- An upright wall between a drawer and an open bay in a TV console. It holds up the shelf and carries the drawer's right slide.
- Datum: top face of the case bottom, and the front plane of the border.
- Shelf underside: 262 mm up. Shelf and bottom have grooves 6 mm deep, stopped at the front and cut to suit the divider.
- Back panel: 452 mm behind the front plane.
- Lower border rail: 26 mm high, 20 mm deep, running past the divider's foot.
- Slide, on the left face: 4 mm screws entering 14.8 mm, 144 mm up, at 55, 119, 215 and 343 mm behind the front plane.
- Bay floor, on the right face: 6 mm sheet, top 26 mm up, entering 5.5 mm.
- Loads: 450 N from the shelf; up to 500 N down on the foremost slide screw when a child hangs on this end of the open drawer.
- The case is solid wood and changes depth by 0.8%.
- Black; 300 a year.

The slide screws set the thickness. They enter 14.8 mm, and 19 mm of wood leaves their 15.5 mm pilot holes 3.5 mm short of the bay face.

The divider is acacia with the grain upright, so it changes depth with the case and carries the shelf along its grain. It is sawn, routed and painted black. The length is 274 mm: 262 mm between the panels plus 6 mm in each groove.

Both front corners are notched. The upper notch lets the front edge meet the shelf cleanly in front of the stopped groove. The lower one also clears the 26 mm rail, with 0.3 mm of play. On the bay side a groove 6.5 mm wide and 6 mm deep takes the floor sheet, and it runs out at the rear.

The model, in CadQuery:

```python
"""Lower divider, lying on its left face: X points down and Y to the rear.

The origin is 131 mm above the case bottom and 223 mm behind the front plane of the border.
"""

import cadquery as cq

DEPTH = 470
LEG = 245
T = 24
HOUSING = 6  # depth of the grooves
FIT, SLIDE = 0.3, 0.5  # play of a glued and of a sliding joint
BIG_R, SMALL_R = 6, 3.2  # corners of wide and of narrow grooves
RUN_OUT = 10  # how far an open groove passes the edge
FRONT, REAR = -DEPTH / 2, DEPTH / 2
FLOOR_Z = LEG + T
SETBACK, BORDER, BORDER_T = 12, 26, 20
DIVIDER = 19
SHELF_Z = 531  # underside
SHEET = 6  # back, liners, bay floor and drawer bottom
FACE = FRONT + SETBACK
BEHIND = FACE + BORDER_T
INSIDE = REAR - SHEET
SILL_Z = FLOOR_Z + BORDER
LOWER_H = SHELF_Z - FLOOR_Z + 2 * HOUSING
LOWER_Z = (SHELF_Z + FLOOR_Z) / 2
PILOT = {3: 2.1, 4: 2.8}
DRAWER_Z = (SILL_Z + SHELF_Z) / 2
SLIDE_HOLES = [35 + 32 * i for i in (0, 2, 5, 9)]
SLIDE_YS = [BEHIND + at for at in SLIDE_HOLES]
CASE_SLIDE_PILOT = 15.5


def housing(x, width, depth=HOUSING, start=BEHIND, play=FIT):
    """Groove across a case panel, stopped at the front and open at the rear."""
    r, half = BIG_R if width > 2 * BIG_R else SMALL_R, (width + play) / 2
    return x - half, x + half, start - r, REAR + RUN_OUT, depth, r


def notch(hand, x, length, y, thickness):
    """Front corner of a panel, cut away beyond x."""
    x0, x1 = sorted((hand * x, hand * (length / 2 + RUN_OUT)))
    return x0, x1, FRONT - RUN_OUT, y + BIG_R, thickness, BIG_R


FLOOR_GROOVE = [housing(LOWER_Z - SILL_Z + SHEET / 2, SHEET, play=SLIDE)]
DIVIDER_PILOTS = [(LOWER_Z - DRAWER_Z, y) for y in SLIDE_YS]


def divider_notches(height):
    return [notch(-1, height / 2 - HOUSING, height, BEHIND, DIVIDER), notch(1, height / 2 - HOUSING - BORDER - FIT, height, BEHIND, DIVIDER)]


def rout(body, grooves, z):
    """Sinks grooves into the face at z."""
    for x0, x1, y0, y1, depth, r in grooves:
        cutter = (
            cq.Workplane("XY", origin=((x0 + x1) / 2, (y0 + y1) / 2, z))
            .rect(x1 - x0, y1 - y0)
            .extrude(-depth)
            .edges("|Z")
            .fillet(r)
        )
        body = body.cut(cutter)
    return body


def make_divider(height, grooves=()):
    board = cq.Workplane("XY", origin=(0, (INSIDE + FACE) / 2, 0)).box(
        height, INSIDE - FACE, DIVIDER, centered=(True, True, False)
    )
    return rout(board, [*divider_notches(height), *grooves], DIVIDER)


# Pilot holes for the 4 mm screws, in the underside
pilots = cq.Workplane("XY").pushPoints(DIVIDER_PILOTS).circle(PILOT[4] / 2).extrude(CASE_SLIDE_PILOT)

result = make_divider(LOWER_H, FLOOR_GROOVE).cut(pilots)
```
